Cooling water that has come down the inner coil of a glass condenser must be led back up the middle to the outlet, and the surface this adds is margin on the 1,300 cm² that the coils already give. Measured up the condenser's axis from its crossing with the flask's turning axis, the coil's 8 mm tube ends level at 26 mm, 18 mm from the axis; the coil leaves a clear space 28 mm wide above it, the outlet piece is fused on at 270 mm, and a 7 mm feed tube passes through the crossing at a 30° slope. Seen from above, the coil's end faces anticlockwise. An outer coil of the same tube stands 28 mm from the axis; it starts at 26 mm, 109° clockwise of that end, and rises anticlockwise by 13.5 mm a turn. The pipe holds water at 1 bar above atmosphere inside a vacuum, with water, ethanol or acetone vapour at up to 99 °C round it; 3,000 a year are wanted.

A thin return tube would carry the water, but a wide one also condenses. At 20 mm the straight length gives π × 20 × 251 mm = 158 cm²; an 8 mm tube would give 63 cm². It still leaves 4 mm to the inner coil for vapour.

- **Wall.** 1.5 mm carries 2 bar from inside: 0.2 MPa × 8.5 / 1.5 = 1.1 MPa.
- **Foot.** The pipe closes to a narrow solid tip, so condensate leaves at one point. The tip stays about 5 mm clear of the feed tube.
- **Inlet arm.** An 8 mm spoke runs out level at 26 mm, and an 8 mm stub turns from it to face the coil's end squarely. The two tubes can then be fused end to end. The spoke's rounded end passes under the outer coil's first turn. A 9 mm spoke with that end centred 20.8 mm from the axis would have only √(7.2² + 5.2²) − 4.5 − 4 = 0.4 mm to spare, and glass bent by hand can be out by more, so the two might touch and chip. The 8 mm spoke has its end centred 19.9 mm from the axis, with the stub 8.4 mm long from the spoke's centre line; that leaves √(8.14² + 5.04²) − 4 − 4 = 1.6 mm.
- **Top.** It is left open for the outlet piece.

The pipe is lathe-worked borosilicate, the same glass as the coil, so the joint does not crack as it cools. It is annealed after the arm is sealed on.

CAD program (OpenSCAD, mm):

```openscad
// Core pipe.

$fn = 96;

COIL_D = 8;
COIL_WALL = 1;
COIL_R = 28;
INNER_R = 18;
COIL_Z = 26;
COIL_LEAD = 18;
CORE_D = 20;
CORE_TOP = 270;
PORT_ANGLE = 83;

COIL_ANGLE = PORT_ANGLE + COIL_LEAD;
CROSS_R = 1.5 * COIL_D;
CROSS_AT = [COIL_R - CROSS_R, CROSS_R];  // middle of the bend that leads from the outer coil to the inner
CROSS_ANGLE = atan2(CROSS_AT.y, CROSS_AT.x) + acos((INNER_R - CROSS_R) / norm(CROSS_AT));
END_ANGLE = COIL_ANGLE + CROSS_ANGLE;

SPOKE_D = 8;  // its rounded end passes 1.6 under the outer coil's first turn
SPOKE_WALL = 1.2;
eps = 0.5;

r = CORE_D / 2;
lead = taper(INNER_R, 25);
foot = norm([INNER_R, lead]);  // distance from the axis to the centre of the spoke's rounded end, where the stub turns off


function taper(height, angle) = height * tan(angle);

// Arc of radius r in the left-hand corner b of the path a, b, c.
function rounded(a, b, c, r, steps = 24) =
    let (
        start = atan2(b.y - a.y, b.x - a.x),
        end = atan2(c.y - b.y, c.x - b.x),
        cut = r * tan((end - start) / 2),
        middle = b - cut * [cos(start), sin(start)] + r * [-sin(start), cos(start)]
    )
    [for (i = [0:steps])
        let (angle = start + (end - start) * i / steps)
        middle + r * [sin(angle), -cos(angle)]];


// A rod from z = 0 with a ball end centred at the given height.
module round_rod(r, height) {
    rotate_extrude()
        polygon([
            [0, 0],
            [r, 0],
            for (i = [0:24]) [r * cos(i * 90 / 24), height + r * sin(i * 90 / 24)]
        ]);
}

module core_outside() {
    rotate_extrude()
        polygon([
            [0, 10],
            each rounded([0, 10], [2, 10], [3, 14], 1.5),
            [3, 14],
            each rounded([3, 14], [r, 19], [r, CORE_TOP], 4),
            [r, CORE_TOP],
            [0, CORE_TOP]
        ]);
}

module core_inside() {
    rotate_extrude()
        polygon([
            [0, 15],
            each rounded([0, 15], [r - 1.5, 20], [r - 1.5, CORE_TOP + 1], 3),
            [r - 1.5, CORE_TOP + 1],
            [0, CORE_TOP + 1]
        ]);
}

// From the axis out to where the stub turns off.
module spoke(d) {
    translate([0, 0, COIL_Z])
        rotate([0, 90, END_ANGLE + atan2(lead, INNER_R)])
            round_rod(d / 2, foot);
}

// The stub, from the end of the inner coil to the spoke.
module coil_lead(d, extra = 0) {
    rotate([0, 0, END_ANGLE])
        translate([INNER_R, 0, COIL_Z])
            rotate([-90, 0, 0])
                translate([0, 0, -extra])
                    cylinder(d = d, h = lead + extra);
}

// Takes the coolant from the foot of the inner coil up to the outlet.
module core_pipe() {
    difference() {
        union() {
            core_outside();
            spoke(SPOKE_D);
            coil_lead(COIL_D);
        }
        core_inside();
        spoke(SPOKE_D - 2 * SPOKE_WALL);
        coil_lead(COIL_D - 2 * COIL_WALL, eps);
    }
}

core_pipe();
```
